A reception robot's head turns on this piece, and its cables, with plugs 11 mm across, are threaded through the middle. Counting up from the underside of the lower of two 6805 bearings (25 x 37 x 7), the upper bearing starts at 43 mm and the head's yoke lies at 148 mm, with four screws M4 on a 22 mm circle; the drive gear, 8 mm wide with a 32 mm bore, runs from 63 to 71 mm between 1 mm friction washers (39 x 32.4), pressed from above by plates and a spring 11.8 mm high in all and a 4 mm nut M32 x 1.5. A 6 mm pin at 57 mm, midway between two of the yoke's screws, must meet two fixed posts 24 mm from the axis, a ring magnet with a 25 mm bore sits below the lower bearing, and a visitor's lean brings 150 N down, 115 mm off the axis; indoors, 1,000 a year.

Everything here is round and on one axis, so it is turned, from aluminium 6061-T6. The bore is 14 mm, which lets the 11 mm plugs pass. The lean bends the spindle with 150 N × 115 mm = 17 N m. At the upper bearing, the thinnest loaded section, that gives 17.3 N m / 1,383 mm³ = 13 MPa, so aluminium has plenty in hand.

The upper bearing seat is 25.00 mm for a press fit. The lower one is 24.97 mm and slides, so fitting never presses through the balls. A circlip groove below holds the set together, and the magnet goes on the end.

Above the bearings a 39 mm flange forms the lower face of the slip clutch. The gear runs on a 32 mm length above it, which ends in the nut's thread. The stop pin is pressed into the flange from one side and ends 1.5 mm short of the bore, clear of the cables. The top narrows to 30 mm, so the nut and rings pass over it, and has the yoke's four threads.

CAD program (CadQuery, mm):

```python
"""Spindle. z = 0 is its lower end, 5 mm below the underside of the lower bearing."""

import cadquery as cq

PAN_FRICTION = (39, 32.4)
YOKE_Z = 760
SPINDLE_Z = 607
SPINDLE_BORE = 14
SPINDLE_PCD = 22
PAN_PIN_Z = 62
DOWEL_HOLE = 5.98  # hardened pins are pressed into reamed holes
SPINDLE_L = YOKE_Z - SPINDLE_Z
SPINDLE_GROOVES = [(23.9, 3.7, 5), (29.7, 81.5, 84)]
EDGE = 0.5  # lead-in chamfer of turned pieces
PITCH = {3: 0.5, 4: 0.7, 5: 0.8, 6: 1}
RUN_OUT = 3  # pitches that a blind hole is drilled past its thread


def make_spindle():
    flange_r, bore_r = PAN_FRICTION[0] / 2, SPINDLE_BORE / 2
    outside = [
        (24.97 / 2 - EDGE, 0), (24.97 / 2, EDGE), (24.97 / 2, 47),
        (25 / 2, 47), (25 / 2, 55),
        (28 / 2 - EDGE, 55), (28 / 2, 55 + EDGE), (28 / 2, 56.5),
        (flange_r - EDGE, 56.5), (flange_r, 56.5 + EDGE), (flange_r, 67 - EDGE), (flange_r - EDGE, 67),
        (32 / 2, 67), (32 / 2, 96),
        (30 / 2, 96), (30 / 2, SPINDLE_L - EDGE), (30 / 2 - EDGE, SPINDLE_L),
    ]
    bore = [(bore_r + EDGE, SPINDLE_L), (bore_r, SPINDLE_L - EDGE), (bore_r, EDGE), (bore_r + EDGE, 0)]
    spindle = cq.Workplane("XZ").polyline(outside + bore).close().revolve(360, (0, 0, 0), (0, 1, 0))

    # DIN 471 groove, M32 x 1.5 for the clutch nut; the flange is one face of the clutch
    for d, start, end in SPINDLE_GROOVES:
        ring = cq.Workplane("XY", origin=(0, 0, start)).circle(d / 2 + 5).circle(d / 2).extrude(end - start)
        spindle = spindle.cut(ring)

    pin = cq.Workplane("XZ", origin=(0, 0, PAN_PIN_Z)).circle(DOWEL_HOLE / 2).extrude(PAN_FRICTION[0])
    spindle = spindle.cut(pin)

    # the threads, each with the core hole that runs on under it
    thread, depth = 4, 10
    return (
        spindle.copyWorkplane(cq.Workplane("XY", origin=(0, 0, SPINDLE_L)))
        .polarArray(SPINDLE_PCD / 2, 45, 360, 4)
        .hole(thread, depth)
        .polarArray(SPINDLE_PCD / 2, 45, 360, 4)
        .hole(thread - PITCH[thread], depth + RUN_OUT * PITCH[thread])
    )


result = make_spindle()
```
